Four of these hold a steel hoop behind a show figure's skull. The rear edge of the head's skin is glued to that hoop, and the neck's skin tugs at it whenever the head turns.

- Skull side: the upright edge of a 6 mm steel plate that stands across the neck.
- Hoop: 6 mm rod in a plane parallel to the plate, 118 mm behind the plate's rear face.
- Seen along the neck, the hoop's centre line is 54 mm further out than this piece's line at the plate, measured square to the hoop.
- Bolts and a plug near the plate must stay within reach from behind.
- Allow 50 N along the neck at each support.
- One shape should serve all four places; 120 a year.

A thin rod leaves the bolts in reach, where a sheet cone would cover them. From the hoop it runs forward and inward at 24.5° and then bends parallel to the neck, so its last 18 mm run past the plate's 6 mm edge, where it is welded. The other end stops 3 mm short of the hoop's centre line and butts against the rod's surface.

Because the strut runs square to the hoop as seen along the neck, the same piece fits all four places when turned.

Even if it took the 50 N purely in bending, the moment would be 50 x 54 = 2,700 N mm. A 6 mm rod has 21 mm³, so that is 127 MPa, within the 235 MPa of S235.

The single bend has a 12 mm radius, twice the rod's diameter. Mild rod takes that cold in a simple bender.

The model, in CadQuery:

```python
"""Skull strut. z runs forward along the neck from the hoop's plane, so the plate's rear face is at z = 118; x points outward, from the strut's line at the plate to the hoop."""

import math
import cadquery as cq

TURN_X = 900  # neck turn
HEAD_WALL = 24
BODY = [(-1868, 946, 962, 8), (-1845, 937, 976, 19), (-1700, 945, 1020, 36), (-1500, 970, 1090, 56), (-1300, 988, 1160, 80),
        (-1050, 1015, 1250, 103), (-800, 1042, 1358, 130), (-550, 1048, 1455, 162), (-300, 1020, 1527, 205), (-150, 955, 1574, 228),
        (0, 890, 1624, 245), (180, 855, 1646, 280), (330, 830, 1626, 300), (470, 808, 1574, 295), (600, 788, 1504, 270),
        (740, 768, 1414, 232), (830, 785, 1350, 210), (900, 830, 1326, 195), (1000, 900, 1324, 172), (1150, 945, 1332, 155),
        (1250, 957, 1334, 151), (1360, 964, 1344, 150), (1470, 965, 1372, 154)]
HOOP_ROD = 6
FLANGE_AT = (600, 1150)
FLANGE = 120


def polar(radius, angle, about=(0, 0)):
    return (about[0] + radius * math.cos(math.radians(angle)), about[1] + radius * math.sin(math.radians(angle)))


def heading(a, b):
    return math.degrees(math.atan2(b[1] - a[1], b[0] - a[0]))


def row_at(rows, key):
    """The row at key, on curves that pass through the given rows and never overshoot them."""
    k = min(max(sum(r[0] <= key for r in rows) - 1, 0), len(rows) - 2)

    def rate(i, c):
        i = min(max(i, 0), len(rows) - 2)
        return (rows[i + 1][c] - rows[i][c]) / (rows[i + 1][0] - rows[i][0])

    def slope(i, c):
        p, q = rate(i - 1, c), rate(i, c)
        return 2 * p * q / (p + q) if p * q > 0 else 0

    h = rows[k + 1][0] - rows[k][0]
    t = (key - rows[k][0]) / h
    return [(1 + 2 * t) * (1 - t) ** 2 * rows[k][c] + t * (1 - t) ** 2 * h * slope(k, c) + t * t * (3 - 2 * t) * rows[k + 1][c] + t * t * (t - 1) * h * slope(k + 1, c)
            for c in range(1, len(rows[0]))]


def neck_hoop(x):
    """Half sizes of the centre line: width, height."""
    low, high, half = row_at(BODY, TURN_X + x)
    inset = HEAD_WALL + HOOP_ROD / 2
    return round(half - inset), round((high - low) / 2 - inset)


SKULL_HOOP_X, SKULL_STRUT = 482, ((FLANGE + HOOP_ROD) / 2, 40)  # each strut laps the edge of the skull flange here
SKULL_HOOP = neck_hoop(SKULL_HOOP_X)


def oval_radii(width, height):
    """An oval of four quarter arcs: the radius at top and bottom, and at the sides."""
    shift = (height - width) / (2 - math.sqrt(2))
    return height - shift, width + shift


def oval_point(hoop, angle):
    """The point of a hoop's centre line that faces the given way."""
    width, height = hoop
    top, side = oval_radii(width, height)
    c, s = polar(1, angle)
    if abs(s) > abs(c):
        return polar(top, angle, (0, math.copysign(1, s) * (height - top)))
    return polar(side, angle, (math.copysign(1, c) * (width - side), 0))


def skull_strut_angle():
    """Seen along the neck, a strut runs square to its hoop."""
    width, height = SKULL_HOOP
    return heading((width - oval_radii(width, height)[1], 0), SKULL_STRUT)


d = HOOP_ROD
bend = 2 * HOOP_ROD

# points in the XZ plane
foot = (math.dist(SKULL_STRUT, oval_point(SKULL_HOOP, skull_strut_angle())), 0)
knee = (0, FLANGE_AT[0] + 1 - SKULL_HOOP_X)
lean = heading(foot, knee)
start = polar(HOOP_ROD / 2, lean, foot)
setback = bend * math.tan(math.radians(lean - 90) / 2)

path = (
    cq.Workplane("XZ")
    .moveTo(*start)
    .lineTo(*polar(-setback, lean, knee))
    .tangentArcPoint((0, knee[1] + setback), relative=False)
    .lineTo(0, knee[1] + 3 * HOOP_ROD)
)

along = polar(1, lean)
result = (
    cq.Workplane(cq.Plane(origin=(start[0], 0, start[1]), xDir=(0, 1, 0), normal=(along[0], 0, along[1])))
    .circle(d / 2)
    .sweep(path)
)
```
